- Four of these hang under the motors of a 64 g toy quadcopter: 400,000 a year. Each guards and cools a motor, leads its wires up, and springs the landing.
- Datum: rotor axis, z up, x outward along the arm, mm.
- Motor: 8.5 across, foot at z -20.1; 0.6 W of heat in a hover, 1.8 W in climbs. Two 0.9 leads leave its foot and go up on the inner side, into an arm open below at z -3.5.
- Motor cap above: 10.4 across at its foot, z -9. Two lugs at ±y, 2.2 wide, reach 6 from the axis; their latching faces are at z -4.2.
- Guard hoop: a 1.6 rod along y, centre at z -42.2, with collars 4.8 apart.
- Standing load 0.16 N; hard landings.
- The mould may have one slide.

Snap loops and a landing spring in one piece point to moulded PA6.

- **Cup:** 0.7 mm walls, with a bore 0.3 mm wider than the motor at its foot. Two ledges 0.2 mm below the can stop it from dropping. Twelve windows and a 5.4 mm hole in the floor let air through.
- **Duct:** on the inner side, 2.3 mm wide at the top for the two 0.9 mm leads. It ends 0.2 mm below the arm.
- **Loops:** 0.8 mm thick, with 2.4 mm openings for the 2.2 mm lugs. A nib lets a fingernail lift them.
- **Spring:** a C of 1.5 mm rod, 8.7 mm in radius, from the foot to a clip at z -42.2. Even if it carried the whole standing load, the stress would be 0.16 N x 11 mm / 0.33 mm³ = 5 MPa. Hard landings are to be tested.
- **Clip:** 4.4 mm long between the collars, bore 1.8 mm, mouth 1.2 mm.

The mould parts in the spring's plane, and one slide from above cores cup and duct.

The model, in FreeCAD:

```python
"""Motor cage."""

import math

import FreeCAD as App
import Part
from FreeCAD import Vector

DRAFT = 0.7
PLAY = 0.2                                  # between mouldings: twice their tolerance
RING_R, RING_D = 42.2, 1.6
CLIP_D, CLIP_L, CLIP_BORE, CLIP_MOUTH = 4.4, 4.4, RING_D + PLAY, 1.2
CLIP_RELIEF, CLIP_PAD = 2.8, 0.6            # the back is thinned to spring, beside a pad for the rod
KEEL = -3.5
CAP_D = 10.6
CAP_ROOF = -0.1
CAP_FOOT = -9
LUG_W = 2.2
LUG_TOP = -4.2
RIB_W = 1.2
CAN_D = 8.5
CAN_L = 20
CAN_FOOT = CAP_ROOF - CAN_L
CAGE_FOOT, CAGE_FOOT_D, CAGE_WALL, CAGE_FLOOR = -26, 10.1, 0.7, -25.1     # its bore centres it on the can, with 0.3 of play
VENT_TOP, VENT_H, VENT_PITCH, VENTS, VENT_X = -10.3, 3.5, 4.7, 3, (0.9, 3.5)
DUCT_OUT, DUCT_W, DUCT_BORE = 6.4, 3.6, 2.1
DUCT_TOP = KEEL - PLAY
LOOP_IN, LOOP_T, LOOP_W, LOOP_TOP = 5.55, 0.8, 4.4, -2.8
LOOP_NIB = 0.7                              # a fingernail lifts the loop by it
LEDGE_IN, OUTLET_D = 2.9, 5.4               # ledges under the can, and the cooling air's way out through the floor
SPRING_AT, SPRING_R, SPRING_D = (2.3, -33.6), 8.7, 1.5
SIDES = (1, -1)

ORIGIN, X, Z = Vector(0, 0, 0), Vector(1, 0, 0), Vector(0, 0, 1)


def both_sides(half):
    """A whole outline from its half at +y."""
    return [(x, -y) for x, y in half] + half[::-1]


def polygon(points):
    """A closed wire through the points."""
    return Part.makePolygon(points + points[:1])


def prism(x0, x1, half, z0, z1, taper):
    """A rectangular bar, 2 * half wide at z0, that narrows on all sides toward z1."""
    sections = []
    for z, inset in ((z0, 0), (z1, abs(z1 - z0) * math.tan(math.radians(taper)))):
        outline = both_sides([(x0 + inset, half - inset), (x1 - inset, half - inset)])
        sections.append(polygon([Vector(x, y, z) for x, y in outline]))
    return Part.makeLoft(sections, True, True)


def slab(profile, half):
    """A side view (x, z), drawn out to both sides."""
    face = Part.Face(polygon([Vector(x, -half, z) for x, z in profile]))
    return face.extrude(Vector(0, 2 * half, 0))


def block(x0, x1, y0, y1, z0, z1):
    return Part.makeBox(abs(x1 - x0), abs(y1 - y0), abs(z1 - z0), Vector(min(x0, x1), min(y0, y1), min(z0, z1)))


def post(x, y, d, z0, z1, draft=DRAFT):
    """A round boss or hole of diameter d at z0 that narrows toward z1."""
    high, base, axis = abs(z1 - z0), Vector(x, y, z0), Vector(0, 0, math.copysign(1, z1 - z0))
    if not draft:
        return Part.makeCylinder(d / 2, high, base, axis)
    return Part.makeCone(d / 2, d / 2 - high * math.tan(math.radians(draft)), high, base, axis)


def turned(profile):
    """A profile (radius, z) revolved about z."""
    face = Part.Face(polygon([Vector(r, 0, z) for r, z in profile]))
    return face.revolve(ORIGIN, Z, 360)


def rod(centre, radius, d, start=0, arc=360):
    """A round rod bent to an arc in the xy plane."""
    section = Part.Face(Part.Wire(Part.makeCircle(d / 2, Vector(radius, 0, 0), Vector(0, -1, 0))))
    bent = section.revolve(ORIGIN, Z, arc)
    place = App.Placement(Vector(centre[0], centre[1], 0), App.Rotation(Z, start))
    return bent.transformed(place.toMatrix())


def clip_body():
    r, h = CLIP_D / 2, CLIP_L / 2
    return turned([(0, -h), (r - 0.35, -h), (r - 0.03, 0.3 - h), (r, 0), (r - 0.03, h - 0.3), (r - 0.35, h), (0, h)])


def clip_slot():
    """A clip's bore along z and its mouth toward +x, with a lead-in."""
    m = CLIP_MOUTH / 2
    h = CLIP_L / 2 + 0.1
    relief = Part.makeCylinder(CLIP_RELIEF / 2, 2 * h, Vector(0, 0, -h))
    relief = relief.cut(block(0, CLIP_D, -CLIP_D / 2, CLIP_D / 2, -h - 1, h + 1))
    relief = relief.cut(block(-CLIP_D / 2, CLIP_D / 2, -CLIP_PAD / 2, CLIP_PAD / 2, -h - 1, h + 1))
    bore = Part.makeCylinder(CLIP_BORE / 2, 2 * h, Vector(0, 0, -h))
    outline = both_sides([(0, m), (1.1, m), (2.5, m + 0.55)])
    mouth = Part.Face(polygon([Vector(x, y, -h) for x, y in outline])).extrude(Vector(0, 0, 2 * h))
    return bore.fuse(mouth).fuse(relief).removeSplitter()


def cage_cone(inset, z0, z1):
    """The cage's outside, less an inset, between two heights."""
    top = CAP_D / 2 - 0.1

    def radius(z):
        return top - inset + (z - CAP_FOOT) * (top - CAGE_FOOT_D / 2) / (CAP_FOOT - CAGE_FOOT)

    cone = Part.makeCone(radius(z0), radius(z1), z1 - z0, Vector(0, 0, z0))
    return cone.rotated(ORIGIN, Z, 180)     # the seam lies in the duct


def make_cage():
    foot_clip = App.Placement(Vector(0, 0, -RING_R), App.Rotation(X, 90) * App.Rotation(Z, -90)).toMatrix()

    cage = block(-DUCT_OUT, -CAN_D / 2, -DUCT_W / 2, DUCT_W / 2, CAGE_FOOT, DUCT_TOP)
    cage = cage.cut(post(0, 0, CAP_D + PLAY, CAP_FOOT, 0, 0))
    cage = cage.fuse(cage_cone(0, CAGE_FOOT, CAP_FOOT)).removeSplitter()
    for side in SIDES:                                                      # loops that snap over the cap's lugs
        cage = cage.fuse(block(-LOOP_W / 2, LOOP_W / 2, side * LOOP_IN, side * (LOOP_IN + LOOP_T), VENT_TOP, LOOP_TOP))
        cage = cage.fuse(block(-LOOP_W / 2, LOOP_W / 2, side * 4, side * LOOP_IN, VENT_TOP, CAP_FOOT))
        cage = cage.fuse(block(-LUG_W / 2, LUG_W / 2, side * LOOP_IN, side * (LOOP_IN + LOOP_T + LOOP_NIB), LUG_TOP, LOOP_TOP - 0.3))
        cage = cage.removeSplitter()
    cage = cage.cut(block(-(LUG_W + PLAY) / 2, (LUG_W + PLAY) / 2, -8, 8, LUG_TOP - 2.6, LUG_TOP + PLAY))

    cage = cage.fuse(slab([(4, -22.4), (8.3, -26.9), (7.7, -27.3), (4, -25.8)], 0.45))   # gusset of the spring
    cage = cage.fuse(rod(SPRING_AT, SPRING_R, SPRING_D, -95, 174).rotated(ORIGIN, X, 90))
    cage = cage.fuse(clip_body().transformed(foot_clip)).removeSplitter()
    cage = cage.cut(clip_slot().transformed(foot_clip))

    cage = cage.cut(cage_cone(CAGE_WALL, CAGE_FLOOR, CAP_FOOT))
    cage = cage.cut(prism(0.7 - DUCT_OUT, 0, DUCT_BORE / 2 + 0.1, KEEL, CAGE_FLOOR, 0.55))
    ledge = [(LEDGE_IN - 0.1, CAGE_FLOOR - 0.2), (4.7, CAGE_FLOOR - 0.2), (4.7, CAN_FOOT - PLAY), (LEDGE_IN, CAN_FOOT - PLAY)]
    for angle in (90, 270):
        cage = cage.fuse(slab(ledge, RIB_W / 2).rotated(ORIGIN, Z, angle))
    cage = cage.removeSplitter()
    cage = cage.cut(post(0, 0, OUTLET_D, CAGE_FLOOR, CAGE_FOOT))
    for row in range(VENTS):
        top = VENT_TOP - row * VENT_PITCH
        for side in SIDES:
            cage = cage.cut(block(side * VENT_X[0], side * VENT_X[1], -6, 6, top - VENT_H, top))
    return cage.removeSplitter()


result = make_cage()
Part.show(result)
```
